Inside a driven wheel, a fixed sleeve carries both wheel bearings and the internal gear of a planetary stage. 600 a year; greased, IP54.

Datum: the gear cover's flange, outward positive. The cover has a 52 h7 spigot, 1.8 high. M3 screws on a 60 mm circle, at 55, 90, 135, 225 and 315 degrees, run through this part into the housing; a 3 mm dowel sits at 112.5.

- Bearings 40 × 52 × 7 at 2 to 9 and 19.2 to 26.2, loaded with 760 and 1,340 N.
- Shaft seal 45 × 52 × 4 at 26.4 to 30.4.
- Three planets between the bearings: 30 teeth, module 0.7, shift −0.3, 9 wide, axes at 14.7 mm radius. The sun has 12 teeth; the stage must give 7:1.

The ring holds back 51 N m. The wheel turns round it with a 67.5 mm bore, closed at 31 mm.

A 7:1 stage with a 12-tooth sun and the ring held needs 6 × 12 = 72 teeth. At module 0.7 their roots lie on 51.7 mm, just inside the bearings' 52 mm. One bore size therefore serves spigot, both bearings and seal, and the broach passes straight through without touching the seats.

The sleeve is turned from heat-treated 42CrMo4, broached, then ground in both seats in one holding, so the bearings line up. The toothed band, 10.2 mm wide, is also the shoulder for both.

The body is 66 mm across, 0.75 mm clear of the wheel all round, and 25 mm long. Beyond that a nose of 54.2 mm leaves room for the screw heads and ends at 30.4, short of the wheel's web. The 51 N m puts 51 / 0.03 = 1.7 kN on the screw circle. Five M3 screws, at about 3.5 kN each and a friction of 0.12, hold 2.1 kN, and the dowel backs them up.

The part in FreeCAD (millimetres):

```python
"""Ring sleeve. The fixed internal gear, with a wheel bearing's seat on each side of its teeth."""

import math

import FreeCAD as App
import Part
from FreeCAD import Vector


def polar(radius, angle):
    return Vector(radius * math.cos(math.radians(angle)), radius * math.sin(math.radians(angle)), 0)


CLEARANCE = {2.5: 2.7, 3: 3.4, 4: 4.5, 5: 5.5}
DRILL_POINT = 140
REAM_STOCK, REAM_RUN_OUT = 0.2, 0.6
LEAD_IN = 0.3
DOWEL_D = 3
DOWEL_DEPTH = 4.2
OVERSIZE = 0.03
DOWEL_FREE = DOWEL_D + OVERSIZE
WHEEL_BEARING = (40, 52, 7)  # 6808: bore, outside, width
THRUST_T = 0.5
THRUST_PLAY = 0.1
MODULE, PRESSURE_ANGLE, SHIFT, BACKLASH = 0.7, 20, 0.3, 0.04
RING_TEETH = 72
PLANET_W = 9
RING_TIP_D = 48.9
SLEEVE_U, SLEEVE_D, SLEEVE_BODY_L, SLEEVE_NOSE_D, SLEEVE_L = 41.5, 66, 25, 54.2, 30.4
SLEEVE_SCREW_R = 30
SLEEVE_SCREWS = [polar(SLEEVE_SCREW_R, angle) for angle in (55, 90, 135, 225, 315)]
SLEEVE_DOWEL = polar(SLEEVE_SCREW_R, 112.5)
RING_U, RING_W = 50.5, PLANET_W + 2 * (THRUST_T + THRUST_PLAY)


def chamfered(profile):
    """The corners of a half section (r, z), where a third number is the chamfer at that corner."""
    points = []
    for before, corner, after in zip(profile[-1:] + profile[:-1], profile, profile[1:] + profile[:1]):
        if len(corner) == 2:
            points.append(corner)
            continue
        for other in (before, after):
            share = corner[2] / math.dist(corner[:2], other[:2])
            points.append(tuple(a + (b - a) * share for a, b in zip(corner[:2], other[:2])))
    return points


def half_section(profile):
    points = [Vector(r, 0, z) for r, z in chamfered(profile)]
    return Part.Face(Part.makePolygon(points + points[:1]))


def revolved(profile):
    return half_section(profile).revolve(Vector(0, 0, 0), Vector(0, 0, 1), 360)


def point_length(d):
    return d / 2 / math.tan(math.radians(DRILL_POINT / 2))


def hole_tool(steps, mouth):
    """What a blind hole takes away below z = 0: (diameter, depth) steps, a chamfered mouth and the drill's point."""
    profile, top = [(0, 0), (steps[0][0] / 2 + mouth, 0)], mouth
    for d, depth in steps:
        profile += [(d / 2, -top), (d / 2, -depth)]
        top = depth
    profile.append((0, -top - point_length(steps[-1][0])))
    return revolved(profile)


def reamed_hole(d, depth):
    return hole_tool([(d, depth), (round(d) - REAM_STOCK, depth + REAM_RUN_OUT)], LEAD_IN)


def involute_flank(module, teeth, shift, thinning, root, tip):
    """(radius, half the tooth's angle) from root to tip."""
    alpha = math.radians(PRESSURE_ANGLE)
    base = module * teeth / 2 * math.cos(alpha)
    involute = lambda a: math.tan(a) - a
    half = (math.pi / 2 + 2 * shift * math.tan(alpha) - thinning / module) / teeth + involute(alpha)
    radii = [root + (tip - root) * share for share in (0, 0.12, 0.35, 0.65, 1)]
    return [(r, math.degrees(half - involute(math.acos(base / r)))) for r in radii]


def spline(points):
    curve = Part.BSplineCurve()
    curve.interpolate(points)
    return curve.toShape()


def gear_outline(teeth, shift, thinning, root, tip, phase):
    """An involute spur gear with a tooth at the angle phase."""
    flank = involute_flank(MODULE, teeth, shift, thinning, root, tip)
    foot, edges = flank[0][1], []
    for k in range(teeth):
        mid, step = phase + 360 * k / teeth, 360 / teeth
        rising = [polar(r, mid - a) for r, a in flank]
        falling = [polar(r, mid + a) for r, a in reversed(flank)]
        edges += [
            spline(rising),
            Part.Arc(rising[-1], polar(tip, mid), falling[0]).toShape(),
            spline(falling),
            Part.Arc(falling[-1], polar(root, mid + step / 2), polar(root, mid + step - foot)).toShape(),
        ]
    return Part.Face(Part.Wire(edges))


RING_Z = RING_U - SLEEVE_U
RING_ROOT_R = MODULE * (RING_TEETH / 2 + 1.25 - SHIFT)
RING_BORE_R = RING_TIP_D / 2 - 1  # the tooth room opens it to the tip diameter
RING_SLEEVE_PROFILE = [
    (WHEEL_BEARING[1] / 2, 0, LEAD_IN), (SLEEVE_D / 2, 0), (SLEEVE_D / 2, SLEEVE_BODY_L), (SLEEVE_NOSE_D / 2, SLEEVE_BODY_L), (SLEEVE_NOSE_D / 2, SLEEVE_L, LEAD_IN),
    (WHEEL_BEARING[1] / 2, SLEEVE_L, LEAD_IN), (WHEEL_BEARING[1] / 2, RING_Z + RING_W), (RING_BORE_R, RING_Z + RING_W), (RING_BORE_R, RING_Z), (WHEEL_BEARING[1] / 2, RING_Z)]


def ring_tooth_room():
    return gear_outline(RING_TEETH, -SHIFT, thinning=-BACKLASH, root=RING_TIP_D / 2, tip=RING_ROOT_R, phase=180 / RING_TEETH)


sleeve = revolved(RING_SLEEVE_PROFILE)
sleeve = sleeve.cut(ring_tooth_room().extrude(Vector(0, 0, SLEEVE_L)))
for point in SLEEVE_SCREWS:
    sleeve = sleeve.cut(Part.makeCylinder(CLEARANCE[3] / 2, SLEEVE_BODY_L + 2, point - Vector(0, 0, 1)))
dowel_hole = reamed_hole(DOWEL_FREE, DOWEL_DEPTH)
dowel_hole.Placement = App.Placement(SLEEVE_DOWEL, App.Rotation(Vector(1, 0, 0), 180))
sleeve = sleeve.cut(dowel_hole)

result = sleeve
Part.show(result)
```
